A U-shaped link ties a vehicle's two wheel rockers to its lift actuator. This part is one side arm of the U; the middle is a bar.

- At the rocker end it holds a spherical bearing's outer ring, 35 mm diameter and 12 mm wide, pressed in.
- The bar is 45 mm wide and 20 mm high. Its centre line is 125 mm behind the bearing's centre, and its end face lies 6 mm inboard of that centre.
- The bar's end has two M8 threads, 24 mm apart along the arm.
- The actuator pulls the bar toward the bearings, with 3 kN on each arm.
- The rocker's face is 10 mm outboard of the bearing's centre.
- On the bearing's pin, shims of 28 mm diameter and 2 mm total thickness lie against each face of the ball, 8 mm from the bearing's centre.
- The link tilts and yaws by a few degrees with the wheels.
- Quantity: 600 a year.

I cut the arm from 15 mm S355 plate by laser, then bore and mill it. The plate's outer face lies 6 mm outboard of the bearing's centre, 4 mm short of the rocker.

The bearing's seat is bored to 35 M7, 12 mm deep from the outer face. A 3 mm lip with a 30 mm hole stops the ring. The inboard shims reach 1 mm into that hole, with 1 mm of room all round. The boss has a 28 mm radius, which leaves 10.5 mm of steel round the ring.

The screws shouldn't carry the pull in shear. So the inner face is milled back by 3 mm where the bar sits, and the bar's front edge bears on the shoulder: 3,000 N / (3 × 20 mm) = 50 MPa. The two M8 screws, in 9 mm holes, only hold the joint closed. The arm tapers to 40 mm at its end, and 12 mm of thickness remains where the bar sits.

The model, in CadQuery:

```python
"""Cross arm. x runs rearward from the bearing's axis to the bar; z points outboard from the inner face, which lies 9 mm inboard of the bearing's centre."""

import math
import cadquery as cq

SIDES = (1, -1)  # the two ways from a middle
CLEAR = {3: 3.4, 4: 4.5, 5: 5.5, 6: 6.6, 8: 9, 10: 11, 12: 14}
JOINT_Y, ARM_T, JOINT_BEARING, JOINT_RING_W = 100, 15, (20, 35, 16), 12
JOINT_SEAT, JOINT_LIP = JOINT_BEARING[1] - 0.015, 30  # 35 M7; the ring is pressed in against a shoulder
CLEVIS_Y, BAR_W, BAR_T = 225, 45, 20
ARM_REBATE, ARM_PITCH, ARM_THREAD = 3, 24, (8, 26)  # the arms are screwed to the bar's ends, and the shoulder of a rebate takes the actuator's pull


def polar(r, degrees):
    return r * math.cos(math.radians(degrees)), r * math.sin(math.radians(degrees))


ARM_L = CLEVIS_Y + BAR_W / 2 - JOINT_Y
ARM_SCREWS = [(CLEVIS_Y - JOINT_Y + s * ARM_PITCH / 2, 0) for s in SIDES]


def cross_arm_outline():
    """A round head of radius 28, with straight flanks tangent to it and to the tail's corners of radius 4."""
    head, corner = 28, 4
    cx, cy = ARM_L - corner, 16
    flank = math.degrees(math.atan2(cy, cx) + math.acos((head - corner) / math.hypot(cx, cy)))
    hx, hy = polar(head, flank)
    dx, dy = polar(corner, flank)
    return (
        cq.Workplane("XY")
        .moveTo(hx, -hy)
        .lineTo(cx + dx, -cy - dy)
        .tangentArcPoint((ARM_L, -cy), relative=False)
        .lineTo(ARM_L, cy)
        .tangentArcPoint((cx + dx, cy + dy), relative=False)
        .lineTo(hx, hy)
        .threePointArc((-head, 0), (hx, -hy))
        .close()
    )


rebate = cq.Workplane("XY").box(2 * BAR_W, 4 * BAR_T, ARM_REBATE, centered=(True, True, False)).translate((ARM_L, 0, 0))

result = (
    cross_arm_outline()
    .extrude(ARM_T)
    .cut(rebate)
    .faces(">Z")
    .workplane(origin=(0, 0, ARM_T))
    .pushPoints(ARM_SCREWS)
    .hole(CLEAR[ARM_THREAD[0]])
    .pushPoints([(0, 0)])
    .cboreHole(JOINT_LIP, JOINT_SEAT, JOINT_RING_W)
)
```
